This plate is the floor of a quadcopter frame; everything else stands on it. Positions are (x, y) in mm from the middle of the control stack, y to the nose.

- Four arms, 13 wide, lie on top. M3 screws: front (±41.5, 36.9) and (±17.5, 30.0), rear (±40.2, -62.2) and (±13.4, -38.1).
- Each motor lifts 18 N; an arm's inner end then presses down with up to 57 N.
- M3 posts: (±17.7, 79.5), (±17.7, 43.5), (±16, -62.5), (±16, -128).
- Controller screws pass through from below, heads included: M3 (5.5 head) on a 30.5 square, M2 (3.8 head) on a 20 square and on a 25.5 square turned 45°.
- Transmitters: upright squares of 20, 25.5 (M2) and 30.5 (M3) at y = -92.5, and 25.5 at y = -99.5.
- Two camera plates, 2 thick, inner faces at x = ±11, have tabs 3.5 long at y = 62 and 77.5. Their noses hang down at y = 83.75.
- Outdoors, damp. Keep it light. 300 a year.

One flat piece has to tie arms, posts and tail together, so it is milled from 3 mm 7075-T6 sheet and anodised against damp. At 300 a year a stamping die wouldn't pay.

The outline follows the loads: a waist 47 wide, with a lobe under each arm that ends 5 past the outer screw. The front edge stops at y = 83.5, just behind the camera plates' noses.

To save mass, pockets from below leave a 0.7 skin. The plate stays solid to at least 3.4 from each arm screw's centre, where the clamping force passes, and the arms rest on an unbroken top face.

Holes of 6 and 4.5 let the controller screws' heads through, so the stack comes off without opening the frame. The tab slots are 3.75 x 2.25, which gives the tabs 0.25 of play, and their corners are relieved because a round cutter can't leave them square.

CAD program (build123d, mm):

```python
"""Bottom plate."""

from collections import namedtuple
from math import cos, radians, sin, sqrt, tan
from build123d import *

bottom_t = 3
camera_plate_t = 2
sides = (1, -1)  # right, left
m2_clear, m3_clear = 2.2, 3.2
m2_head_clear, m3_head_clear = 4.5, 6
tab_play, tab_relief_r = 0.25, 0.65
Arm = namedtuple("Arm", "x y sweep bolts walls")
motor_diagonal = 300
front = Arm(117, 58.5, 16, (78.5, 103.5), (1.7, 3.2, 1.5))
rear_motor_x = 116
rear = Arm(rear_motor_x, front.y - sqrt(motor_diagonal**2 - (front.x + rear_motor_x) ** 2), -42, (102, 138), (1.7, 3.8, 1.5))
arm_w = 13
waist_x = 23.5
lobe_past_bolt, lobe_r = 5, 2.5
waist_r = (6, 10)  # at the front and rear arms
stack_squares = (20, 25.5, 30.5)  # flight controller and transmitter patterns: M2, M2, M3
tail_bay_y = -92.5  # the middle of three of the transmitter patterns
tail_vent_d, tail_vent_pitch = 5, 11
tail_slot_y, tail_slot_l, tail_slot_w = -78.5, 12, 4
nose_y, tail_y = 83.5, -132
nose_posts, front_posts, rear_posts, tail_posts = (17.7, 79.5), (17.7, 43.5), (16, -62.5), (16, -128)
body_x = 18.5
nose_lobe = [(21.5, nose_y, 4), (21.5, 75, 3), (body_x, 72, 2)]
bottom_neck = [(body_x, 56, 2), (21, 53.5, 2)]
bottom_hip_x, bottom_fillet_r = 21, 8
bottom_tail = [(bottom_hip_x, -80, 3), (body_x, -83, 3), (body_x, -104, 2), (20, -107, 2), (20, tail_y, 4), (9, tail_y, 3), (5, -128, 3)]
plate_skin = 0.7
pocket_r = 1.3
bolt_land = 3.5
lobe_rim = 1.5
bottom_pockets = (
    [[(4.4, 29), (4.4, -37)], [(7, -90.7), (7, -126.3)]],
    [[(0.6, 82), (9.5, 82), (9.5, 74.2), (16.5, 74.2), (16.5, 65.3), (9.5, 65.3), (9.5, 58.7), (16, 58.7), (16, 48.5), (14.3, 46), (14.3, 31), (0.6, 31)],
     [(5.6, 29), (14, 29), (16, 26.3), (21.5, 26.3), (21.5, -34.5), (11.5, -34.5), (9.5, -37), (5.6, -37)],
     [(0.6, -39), (10, -39), (10, -45), (12.7, -48), (12.7, -66), (18.5, -66), (18.5, -73.5), (0.6, -73.5)],
     [(8.2, -89), (16, -89), (16, -100), (8.2, -100)],
     [(8.2, -114.5), (18, -114.5), (18, -124.5), (8.2, -124.5)]])
camera_plate_x = 11  # inner face
tab_l = 3.5
lower_tabs = (62, 77.5)
unit_y = -99.5


def on_arm(arm, along, across=0):
    """The place of a point of the right arm, given from its motor centre."""
    a = radians(arm.sweep)
    return arm.x + along * cos(a) - across * sin(a), arm.y + along * sin(a) + across * cos(a)


def arm_edge_at(arm, side, x):
    """Where the front (side 1) or rear (side -1) edge of the right arm crosses x."""
    a = radians(arm.sweep)
    return x, arm.y + (x - arm.x) * tan(a) + side * arm_w / 2 / cos(a)


def pairs(*points):
    """Each point and its twin on the left side."""
    return [(side * x, y) for x, y in points for side in sides]


def square(side, y=0):
    return pairs((side / 2, y + side / 2), (side / 2, y - side / 2))


def about_y(half):
    """The corners of an outline that is symmetric about the Y axis, from its right half."""
    return [*half, *[(-x, *rest) for x, *rest in reversed(half) if x]]


def about_x(half):
    return [*half, *[(x, -y, *rest) for x, y, *rest in reversed(half) if y]]


def outline(corners, radius=0):
    """A face through corners (x, y) or (x, y, radius)."""
    if sum(a[0] * b[1] - b[0] * a[1] for a, b in zip(corners, corners[1:] + corners[:1])) < 0:
        corners = corners[::-1]
    with BuildSketch(mode=Mode.PRIVATE) as sketch:
        with BuildLine():
            FilletPolyline(*[corner[:2] for corner in corners], radius=[(*corner, radius)[2] for corner in corners], close=True)
        make_face()
    return sketch.sketch


def holes(d, places):
    with BuildSketch(mode=Mode.PRIVATE) as sketch:
        with Locations(*places):
            Circle(d / 2)
    return sketch.sketch


def pockets(central, beside):
    """Each pocket's corners, from the right halves."""
    return [*map(about_y, central), *[[(side * x, y) for x, y in corners] for corners in beside for side in sides]]


def lobe_pockets(land):
    """A plate's pocket between the two bolts of each right arm."""
    half = arm_w / 2 - lobe_rim
    return [[on_arm(arm, *corner) for corner in about_x([(-arm.bolts[0] - land, half), (land - arm.bolts[1], half)])] for arm in (front, rear)]


def pocket_faces(corner_lists):
    return [outline(corners, pocket_r) for corners in corner_lists]


def tab_slots(tabs):
    """Slots for the camera plates' tabs, with each corner relieved for the cutter."""
    w, l = camera_plate_t + tab_play, tab_l + tab_play
    with BuildSketch(mode=Mode.PRIVATE) as sketch:
        with Locations(*pairs(*[(camera_plate_x + camera_plate_t / 2, y) for y in tabs])):
            Rectangle(w, l)
            with GridLocations(w - tab_relief_r, l - tab_relief_r, 2, 2):
                Circle(tab_relief_r)
    return sketch.sketch


def lobes():
    """The plate's right edge along the arms: front lobe, waist and rear lobe."""
    tip = lambda arm: [(*on_arm(arm, lobe_past_bolt - arm.bolts[0], side * arm_w / 2), lobe_r) for side in sides]
    return [*tip(front), (*arm_edge_at(front, -1, waist_x), waist_r[0]), (*arm_edge_at(rear, 1, waist_x), waist_r[1]), *tip(rear)]


posts = pairs(nose_posts, front_posts, rear_posts, tail_posts)
arm_bolts = pairs(*[on_arm(arm, -bolt) for arm in (front, rear) for bolt in arm.bolts])
half_diagonal = stack_squares[1] / sqrt(2)
turned_square = [(half_diagonal, 0), (-half_diagonal, 0), (0, half_diagonal), (0, -half_diagonal)]
bottom_plate_pockets = pockets(bottom_pockets[0], [*bottom_pockets[1], *lobe_pockets(bolt_land)])

edge = [*nose_lobe, *bottom_neck, (*arm_edge_at(front, 1, bottom_hip_x), bottom_fillet_r), *lobes(), (*arm_edge_at(rear, -1, bottom_hip_x), bottom_fillet_r), *bottom_tail]
with BuildPart() as plate:
    with BuildSketch():
        add(outline(about_y(edge)))
        add(holes(m3_clear, [*posts, *arm_bolts, *square(stack_squares[2], tail_bay_y)]), mode=Mode.SUBTRACT)
        add(holes(m2_clear, [*square(stack_squares[0], tail_bay_y), *square(stack_squares[1], tail_bay_y), *square(stack_squares[1], unit_y)]), mode=Mode.SUBTRACT)
        add(holes(tail_vent_d, [(0, tail_bay_y + side * tail_vent_pitch / 2) for side in sides]), mode=Mode.SUBTRACT)
        with Locations((0, tail_slot_y)):
            SlotOverall(tail_slot_l, tail_slot_w, mode=Mode.SUBTRACT)
        add(holes(m3_head_clear, square(stack_squares[2])), mode=Mode.SUBTRACT)  # pass the stack screws' heads
        add(holes(m2_head_clear, [*square(stack_squares[0]), *turned_square]), mode=Mode.SUBTRACT)
        add(tab_slots(lower_tabs), mode=Mode.SUBTRACT)
    extrude(amount=bottom_t)
    with BuildSketch():
        add(pocket_faces(bottom_plate_pockets))
    extrude(amount=bottom_t - plate_skin, mode=Mode.SUBTRACT)

result = plate.part
```
